At the rear of a servo motor this part carries the rear bearing, the position sensor and two cable connectors, and it must keep out dust and splashes; 3,000 a year. Taking the joint with the housing and the shaft axis as datum, the housing has a 68.5 mm bore and M4 threads on a 56.5 x 52 mm grid, the 28 x 8 mm bearing ends at the joint with a spring in 2 mm behind it and must slide under 50 N of radial load, and the sensor's 37 mm rim sits from 4.5 to 10.5 mm behind the joint, held by M3 screws on a 45 mm circle. Two sockets, 15.6 x 5.4 mm at 26 mm radius and 130 degrees and 6 x 4 mm at 27.2 mm and 65 degrees, anticlockwise from the right as seen from the rear, reach back 3.8 mm; the connectors' 25 mm flanges lie 37.5 mm above the axis, 28.5 mm apart and 15 mm behind the joint, with M3 screws on a 19.8 mm square, and a cover closes the rear at 30 mm with M3 screws on a 65 x 34 mm grid. The motor's protective earth lead ends on this part under an M4 screw, and the part is painted black.

Everything hangs on one 3.5 mm web near the joint: a hub forward for the bearing, a hub backward for the sensor, and a box round the sensor that stays open to the rear for the workshop. Such a shape suits die casting in A380. Turning from both sides then sizes the register, the bearing seat and the sensor's pilot.

The bearing seat is 28.02 mm, so the ring can follow its spring. Cored windows with at least 0.8 mm of play along their sides pass the two sockets.

The roof is only 4 to 5 mm thick, less than the connectors' screws need, so ribs under it take the blind M3 holes and no water gets in along the threads. Two 15 mm holes let leads and their plugs through. The housing's four M4 screws do enter the motor, so each has a spot face for a sealing ring. An earth pad is spot-faced after painting for bare contact.

The part in build123d (millimetres):

```python
"""Rear shield.

z = 0 is the joint with the housing; z rises toward the rear, and y is up. SEAM, REAR_BEARING_AT,
RESOLVER_AT and PLUG_AT count from the motor's mounting face, 135 mm in front of the joint.
"""

import functools
from math import cos, radians, sin, tan
from build123d import *

FLANGE = 92
EDGE = 0.3  # edge break
LEAD_IN = 0.5
STOCK = 0.5  # on machined faces
OUTER_DRAFT, INNER_DRAFT, POCKET_DRAFT = 1, 2, 4
CAST_R, RIB_T = 0.8, 2.5  # inside corners and inner ribs
PITCH = {3: 0.5, 4: 0.7, 5: 0.8, 8: 1.25}
CLEARANCE = {3: 3.4, 4: 4.5}
DRILL_POINT = 140
REGISTER_L, REGISTER_PLAY = 6, 0.03
REAR_BORE = 68.5
GROOVE_W = 2
GROOVE_DEPTH = 1.2
GROOVE_AT = 2
REAR_BEARING, REAR_BEARING_AT = (12, 28, 8, 17.1), 127  # 6001-2RS
SPRING_GAP = 2
BODY = 75
BODY_CORNER_D = 94
BODY_EDGE_R = 1.5
SEAM = 135
REAR_TIE_GRID = (56.5, 52)
SLOTS = 18
STATOR_TURN = 90
COILS = SLOTS // 2
COIL_PITCH = 360 / COILS
PHASE_SOCKET = (15.6, 5.4, 12, 7)
PHASE_SOCKET_R = 26
PHASE_SOCKET_TURN = COIL_PITCH
PTC_SOCKET, PTC_SOCKET_R, PTC_SOCKET_TURN = (6, 4, 15, 5), 27.2, -25
RESOLVER_D = 37
RESOLVER_PILOT = 6
RESOLVER_AT = 139.5
CLAMP_CIRCLE = 45
CLAMP_TURN = 90
CLAMP_RELIEF, HEEL_R = 0.3, 24.8  # each clamp bears on the resolver and on a land outside its screw
BEARING_FIT = 0.01
SHIELD_L = 30
WEB_T, ROOM_HALF, ROOM_CORNER_D = 3, 33.5, 87
ROOF_RIB = 7.5  # ribs under the roof, in which the receptacles' screw holes end
TIE_SPOT, TIE_SPOT_FLOOR = 7.5, WEB_T - EDGE  # spot faces for the sealing rings
REAR_HUB_D, REAR_HUB_FRONT, SHAFT_WAY, SEAT_HUB_D = 35, -9, 22, 43
SPRING_FLOOR = REAR_BEARING_AT + REAR_BEARING[2] + SPRING_GAP - SEAM
SEAT_FLOOR = RESOLVER_AT - SEAM
SEAT_TOP = SEAT_FLOOR + RESOLVER_PILOT
WINDOW_PLAY = 0.8  # round the stator's two sockets, which reach through the web
REGISTER_BEVEL = 2  # keeps the register 3 mm from the winding's live solder joints in front of it
EARTH_AT = (-27, 0)
EARTH_PAD_D, EARTH_PAD, EARTH_SPOT = 8, 6.5, 9  # the pad is spot-faced and left bare
BOSS_D, BOSS_REACH = 7, 27.5  # the bosses' tops are turned out to this radius
COVER_SCREWS = (65, 34)
COVER_BOSS = 8
COVER_THREAD = 8
COVER_DRILL = 10
REAR_SHRINK = SHIELD_L * tan(radians(OUTER_DRAFT))
PLUG_PITCH = 28.5
PLUG_AT = 150
FOOT_HOLES = 19.8
ROOF_WAY = 15  # passes the inner plugs and the earth lug


def polar(r, angle):
    return r * cos(radians(angle)), r * sin(radians(angle))


def ring_of(circle, count, turn):
    return [polar(circle / 2, turn + k * 360 / count) for k in range(count)]


def corners_of(width, height):
    return [(i * width / 2, j * height / 2) for i, j in ((1, 1), (-1, 1), (-1, -1), (1, -1))]


REAR_TIES = corners_of(*REAR_TIE_GRID)
CLAMP_SCREWS = ring_of(CLAMP_CIRCLE, 3, CLAMP_TURN)
COVER_HOLES = corners_of(*COVER_SCREWS)
FOOT_SCREWS = corners_of(FOOT_HOLES, FOOT_HOLES)
SIGNAL_X, POWER_X = -PLUG_PITCH / 2, PLUG_PITCH / 2
ROOF_THREAD, ROOF_DRILL, LEAD_WAY_L = 5.8, 6.6, 8  # the screw holes are blind
UP = (Align.CENTER, Align.CENTER, Align.MIN)


def level(z):
    return Plane.XY.offset(z)


def slope(angle):
    return tan(radians(angle))


def radial(r, angle):
    """A place at that radius, with its x pointing outward."""
    return Location(polar(r, angle), angle)


def half_section(*points):
    """A face of (radius, z) points, to be revolved about z; a third number rounds that corner."""
    with BuildSketch(Plane.XZ) as section:
        Polygon(*[point[:2] for point in points], align=None)
        for r, z, radius in (point for point in points if len(point) == 3):
            fillet(section.vertices().sort_by_distance((r, z, 0))[0], radius)
    return section.sketch


def edges_at(part, z):
    return part.edges().filter_by(lambda e: abs(e.bounding_box().min.Z - z) < 1e-3 and abs(e.bounding_box().max.Z - z) < 1e-3)


def tapped_hole(d, thread, drill):
    """The room of a blind tapped hole, from z = 0 downward."""
    core = (d - PITCH[d]) / 2
    with BuildPart() as hole:
        revolve(half_section((0, 0), (d / 2, 0), (d / 2, -thread), (core, -thread), (core, -drill), (0, -drill - core / slope(DRILL_POINT / 2))), Axis.Z)
    return hole.part


def rib(z, height, start, end):
    """A drafted rib along +x with rounded roots, standing on z."""
    half, top = RIB_T / 2, RIB_T / 2 - height * slope(POCKET_DRAFT)
    side = [(half + 1, z - 0.5), (half + 1, z), (half, z, CAST_R), (top, z + height)]
    with BuildPart() as part:
        extrude(half_section(*side, *[(-x, *rest) for x, *rest in side[::-1]]).moved(Location((start, 0, 0), (0, 0, 90))), amount=end - start, dir=(1, 0, 0))
    return part.part


def body_outline(z, half, corner_d, top=None, radius=BODY_EDGE_R):
    """The body's section: a square with its corners on a circle."""
    with BuildSketch(level(z)) as outline:
        with Locations((0, -half)):
            Rectangle(2 * half, half + (top or half), align=(Align.CENTER, Align.MIN))
        Circle(corner_d / 2, mode=Mode.INTERSECT)
        fillet(outline.vertices().filter_by(lambda v: abs(v.Y) > 1), radius)
    return outline.sketch


def register_profile(bore, face, way):
    """(radius, z) of a shield's register with its O-ring groove, from its root at z = face to its tip."""
    r, root = (bore - REGISTER_PLAY) / 2, bore / 2 - GROOVE_DEPTH
    steps = [(r, 0), (r, GROOVE_AT), (root, GROOVE_AT), (root, GROOVE_AT + GROOVE_W), (r, GROOVE_AT + GROOVE_W), (r, REGISTER_L - LEAD_IN), (r - LEAD_IN, REGISTER_L)]
    return [(radius, face + way * z) for radius, z in steps]


def room_outline(z, inset=0, boss=COVER_BOSS, top=ROOM_HALF, ribs=False):
    """The opening of the resolver room, with the cover screws' bosses and, if asked for, the roof's ribs."""
    with BuildSketch(level(z)) as outline:
        with Locations((0, inset - ROOM_HALF)):
            Rectangle(2 * (ROOM_HALF - inset), ROOM_HALF + top - 2 * inset, align=(Align.CENTER, Align.MIN))
        Circle(ROOM_CORNER_D / 2 - inset, mode=Mode.INTERSECT)
        with Locations(COVER_HOLES):
            Circle(boss / 2 + inset, mode=Mode.SUBTRACT)
        if ribs:
            with Locations((0, top)):
                SlotCenterToCenter(PLUG_PITCH - FOOT_HOLES, ROOF_RIB, mode=Mode.SUBTRACT)
                with GridLocations(PLUG_PITCH + FOOT_HOLES, 0, 2, 1):
                    Circle(ROOF_RIB / 2, mode=Mode.SUBTRACT)
        walls = lambda v: Vector(v.X, v.Y).length > ROOM_CORNER_D / 2 - inset - 0.01 or max(abs(v.X), v.Y) > ROOM_HALF - inset - 0.01
        fillet(outline.vertices().filter_by(walls), 2)
    return outline.sketch


@functools.cache
def cast_rear_shield():
    """The rear shield as it leaves the die; it parts at the face toward the housing."""
    # shell, web, hubs and bosses
    front, rim, grown = -STOCK, SHIELD_L + STOCK, STOCK * slope(OUTER_DRAFT)
    with BuildPart() as casting:
        extrude(body_outline(front, BODY / 2 + grown, BODY_CORNER_D + 2 * grown, BODY / 2 + REAR_SHRINK + EDGE), amount=rim - front, taper=OUTER_DRAFT)
        extrude(room_outline(rim, ribs=True), amount=WEB_T - rim, taper=INNER_DRAFT, mode=Mode.SUBTRACT)
        fillet(edges_at(casting, WEB_T), CAST_R)
        # resolver seat with its clamp bosses
        with BuildSketch(level(WEB_T)) as hub:
            Circle(SEAT_HUB_D / 2 + 0.4)
            with Locations(CLAMP_SCREWS):
                Circle(BOSS_D / 2 + 0.4)
            fillet(hub.vertices().filter_by(lambda v: Vector(v.X, v.Y).length < SEAT_HUB_D / 2 + 0.5 and abs(v.Y) > 1), 1.5)
        extrude(amount=SEAT_TOP + STOCK - WEB_T, taper=3)
        fillet(edges_at(casting, WEB_T).filter_by(lambda e: e.distance_to((0, 0, WEB_T)) < BOSS_REACH), CAST_R)
        # earth pad, cored for its thread
        with BuildPart(mode=Mode.PRIVATE) as pad:
            revolve(half_section((0, 0), (EARTH_PAD_D / 2 + 1, 0), (EARTH_PAD_D / 2 + 1, WEB_T), (EARTH_PAD_D / 2 + 0.2, WEB_T, CAST_R), (EARTH_PAD_D / 2, EARTH_PAD + STOCK), (0, EARTH_PAD + STOCK)), Axis.Z)
        with Locations(EARTH_AT):
            add(pad.part)
        with BuildSketch(level(EARTH_PAD + STOCK)):
            with Locations(EARTH_AT):
                Circle(1.5)
        extrude(amount=front - EARTH_PAD - STOCK, taper=INNER_DRAFT, mode=Mode.SUBTRACT)
        # ribs from the hub to the walls
        web_rib = rib(WEB_T, 4, SEAT_HUB_D / 2 - 1, ROOM_HALF)
        with PolarLocations(0, 2, -90, 180):
            add(web_rib)
        # register and bearing hub
        outer, inner, tip = REAR_BORE / 2 + STOCK, REAR_BORE / 2 - 3.2, -REGISTER_L - STOCK
        hub_r, nose = REAR_HUB_D / 2, REAR_HUB_FRONT - STOCK
        revolve(half_section((0, 0), (outer + 1.5, 0), (outer + 1.5, front), (outer + 0.2, front, CAST_R), (outer, tip), (inner + 0.2 + REGISTER_BEVEL, tip),
                             (inner + 0.2, tip + REGISTER_BEVEL), (inner, front, CAST_R), (hub_r + 0.4, front, 2 * CAST_R), (hub_r, nose), (0, nose)), Axis.Z)
        # cored bores
        bearing, way, seat = REAR_BEARING[1] / 2 - STOCK, SHAFT_WAY / 2, RESOLVER_D / 2 - STOCK
        revolve(half_section((0, nose), (bearing + 0.2, nose), (bearing - 0.3, SPRING_FLOOR - STOCK, CAST_R), (way, SPRING_FLOOR - STOCK), (way + 0.3, SEAT_FLOOR + STOCK),
                             (seat - 0.2, SEAT_FLOOR + STOCK, CAST_R), (seat + 0.2, SEAT_TOP + STOCK), (0, SEAT_TOP + STOCK)), Axis.Z, mode=Mode.SUBTRACT)
        # cored windows for the stator's sockets
        over = WEB_T + CAST_R
        play = WINDOW_PLAY + (over - front) * slope(3)
        with BuildSketch(level(over)):
            for (length, width, *_), r, turn in ((PHASE_SOCKET, PHASE_SOCKET_R, PHASE_SOCKET_TURN), (PTC_SOCKET, PTC_SOCKET_R, PTC_SOCKET_TURN)):
                with Locations(radial(r, STATOR_TURN + turn)):
                    RectangleRounded(width + 2 * play, length + 2 * play, 2)
        extrude(amount=front - over, taper=3, mode=Mode.SUBTRACT)
    return casting.part


RELIEF_FLOOR = SEAT_TOP - CLAMP_RELIEF
RESOLVER_SEAT = [(HEEL_R, SEAT_TOP), (HEEL_R - CLAMP_RELIEF, RELIEF_FLOOR), (RESOLVER_D / 2 + EDGE, RELIEF_FLOOR), (RESOLVER_D / 2, RELIEF_FLOOR - EDGE), (RESOLVER_D / 2, SEAT_FLOOR)]

far, bearing = FLANGE, REAR_BEARING[1] / 2 + BEARING_FIT
nose, inside = REAR_HUB_FRONT, REAR_HUB_D / 2 + 3
with BuildPart() as shield:
    add(cast_rear_shield())
    # joint face, register and bearing seat
    revolve(half_section((far, 0), *register_profile(REAR_BORE, 0, -1), (inside, -REGISTER_L), (inside, nose), (bearing + LEAD_IN, nose), (bearing, nose + LEAD_IN),
                         (bearing, SPRING_FLOOR), (0, SPRING_FLOOR), (0, nose - 2), (far, nose - 2)), Axis.Z, mode=Mode.SUBTRACT)
    # resolver seat, boss tops and rim
    revolve(half_section((0, SEAT_TOP), *RESOLVER_SEAT, (0, SEAT_FLOOR)), Axis.Z, mode=Mode.SUBTRACT)
    with Locations((0, 0, SEAT_TOP)):
        Cylinder(BOSS_REACH, 2 * STOCK, align=UP, mode=Mode.SUBTRACT)
    split(bisect_by=level(SHIELD_L), keep=Keep.BOTTOM)
    # connector face with its lead ways and screw holes
    roof = Plane(origin=(0, BODY / 2, PLUG_AT - SEAM), x_dir=(-1, 0, 0), z_dir=(0, 1, 0))
    split(bisect_by=roof, keep=Keep.BOTTOM)
    hole = tapped_hole(3, ROOF_THREAD, ROOF_DRILL)
    with Locations(roof):
        with Locations((SIGNAL_X, 0), (POWER_X, 0)):
            CounterSinkHole(ROOF_WAY / 2, ROOF_WAY / 2 + EDGE, LEAD_WAY_L, 90)
            with Locations(FOOT_SCREWS):
                add(hole, mode=Mode.SUBTRACT)
    # screw holes along the axis
    for places, d in ((REAR_TIES, CLEARANCE[4]), (CLAMP_SCREWS, 3), ([EARTH_AT], 4)):
        with Locations([(x, y, -1) for x, y in places]):
            Cylinder(d / 2, SEAT_TOP + 1, align=UP, mode=Mode.SUBTRACT)
    with Locations([(x, y, TIE_SPOT_FLOOR) for x, y in REAR_TIES]):
        Cylinder(TIE_SPOT / 2, WEB_T, align=UP, mode=Mode.SUBTRACT)
    with Locations((*EARTH_AT, EARTH_PAD)):
        Cylinder(EARTH_SPOT / 2, 2 * STOCK, align=UP, mode=Mode.SUBTRACT)
    hole = tapped_hole(3, COVER_THREAD, COVER_DRILL)
    with Locations([(x, y, SHIELD_L) for x, y in COVER_HOLES]):
        add(hole, mode=Mode.SUBTRACT)

result = shield.part
```
